- One of two hooks that hold a parcel box under a drone; the same piece serves front and rear.
- Datum: the pivot's axis; x points away from the box's middle, y up.
- Pivot: a pressed-in bush, 12 outside and 16 long, between washers 20 apart.
- Link: an M3 shoulder screw 25 above the pivot, on one flank in front and on the other at the rear.
- Rail on the box: a channel open toward +x. Its upper lip ends at x = 2 with its underside at y = -26.2; the lower lip's top is at y = -39.8.
- Load: 58 N down from the upper lip.
- Motion: the foot swings out by 23° and must then clear the lip. If the rail hangs 2 to 10 mm low, the hook must stop against it, not close.
- A switch plunger meets the closed hook at x = 5, y = 24.5.
- Outdoors, wet. 60 a year.

The jaw reaches in to x = -6, under the lip and almost below the pivot, so the load hardly tries to open it. Its face lies 0.05 mm under the seated rail. Swung out by 23°, its tip moves to about x = 5, 3 mm clear of the lip.

The jaw is 11 mm deep, far more than strength needs. A rail that hangs up to 10 mm low therefore meets its front and stalls it. It still leaves 2.5 mm over the lower lip.

The shank is 6 mm thick and 19.6 wide. With the load at x = -4 the lever is 13.5 mm, and 58 x 13.5 / 118 mm³ = 7 MPa. Stiffness and wear matter more, so it is milled from 6061-T6 and hard anodised.

- The width leaves 0.4 mm in all between the washers.
- M3 threads, 7 mm deep, enter from both flanks, so one part fits both ends.
- A flat outer face at x = 5 meets the switch.

The profile is the same all through, so a plain end mill can follow it round.

The part in FreeCAD (millimetres):

```python
"""Cargo hook."""

import math

import FreeCAD as App
import Part
from FreeCAD import Vector

BAY_Z = 374
LATCH_Z = 42
HOOK_Z = 17
HOOK_W = 19.6
HOOK_HUB = 10
HOOK_TIP = 5
HOOK_JAW = 11
HOOK_REACH = 6
HOOK_SHANK = (6.5, 12.5)
BUSH_D = 12
BOX_H = 208
BOX_Z = 142
RAIL_H = 16
RAIL_T = 1.2
RAIL_DROP = BAY_Z - BOX_Z - BOX_H - RAIL_H  # from the bay to the rails
SIDES = (1, -1)


def outline(points):
    """A face from its corners; a corner with a third number is rounded to that radius."""
    corners = []
    for i, p in enumerate(points):
        corner = Vector(p[0], p[1], 0)
        if len(p) < 3:
            corners.append((corner,))
            continue
        before, after = points[i - 1], points[(i + 1) % len(points)]
        u = (Vector(before[0], before[1], 0) - corner).normalize()
        v = (Vector(after[0], after[1], 0) - corner).normalize()
        half = u.getAngle(v) / 2
        setback = p[2] / math.tan(half)
        middle = corner + (u + v).normalize() * (p[2] / math.sin(half) - p[2])
        corners.append((corner + u * setback, middle, corner + v * setback))
    edges = []
    for i, c in enumerate(corners):
        edges.append(Part.LineSegment(corners[i - 1][-1], c[0]).toShape())
        if len(c) == 3:
            edges.append(Part.Arc(*c).toShape())
    return Part.Face(Part.Wire(edges))


HOOK_LEVER, HOOK_THREAD = LATCH_Z - HOOK_Z, 7
HOOK_GRIP = -(HOOK_Z + RAIL_DROP + RAIL_T + 0.05)  # the jaw's face, under the pivot


def hook_outline():
    """About its pivot; x points away from the box's middle. The jaw is deep, so that it stalls on a rail that hangs up to 10 low."""
    inner, outer = HOOK_SHANK
    return outline([(-HOOK_TIP, HOOK_LEVER + HOOK_TIP, 4.5), (-HOOK_HUB, -8.5, 6), (inner, -12, 4.5), (inner, HOOK_GRIP, 4.5), (2 - HOOK_REACH, HOOK_GRIP, 2), (-HOOK_REACH, HOOK_GRIP - 1, 1),
                    (-HOOK_REACH, HOOK_GRIP - HOOK_JAW, 1), (outer, HOOK_GRIP - HOOK_JAW + 3, 6), (outer, -5, 8), (HOOK_TIP, 13, 10), (HOOK_TIP, HOOK_LEVER + HOOK_TIP, 4.5)])


hook = hook_outline().translated(Vector(0, 0, -HOOK_W / 2)).extrude(Vector(0, 0, HOOK_W))
hook = hook.cut(Part.makeCylinder(BUSH_D / 2, HOOK_W + 2, Vector(0, 0, -HOOK_W / 2 - 1)))
hook = hook.cut(Part.makeCylinder(1.25, HOOK_W + 2, Vector(0, HOOK_LEVER, -HOOK_W / 2 - 1)))
for s in SIDES:
    # M3 from both sides: one hook serves front and rear
    hook = hook.cut(Part.makeCylinder(1.5, HOOK_THREAD, Vector(0, HOOK_LEVER, s * HOOK_W / 2), Vector(0, 0, -s)))
bush_edges = [e for e in hook.Edges if isinstance(e.Curve, Part.Circle) and len(e.Vertexes) == 1 and abs(e.Curve.Radius - BUSH_D / 2) < 0.01]
hook = hook.makeChamfer(0.4, bush_edges)

result = hook
Part.show(result)
```
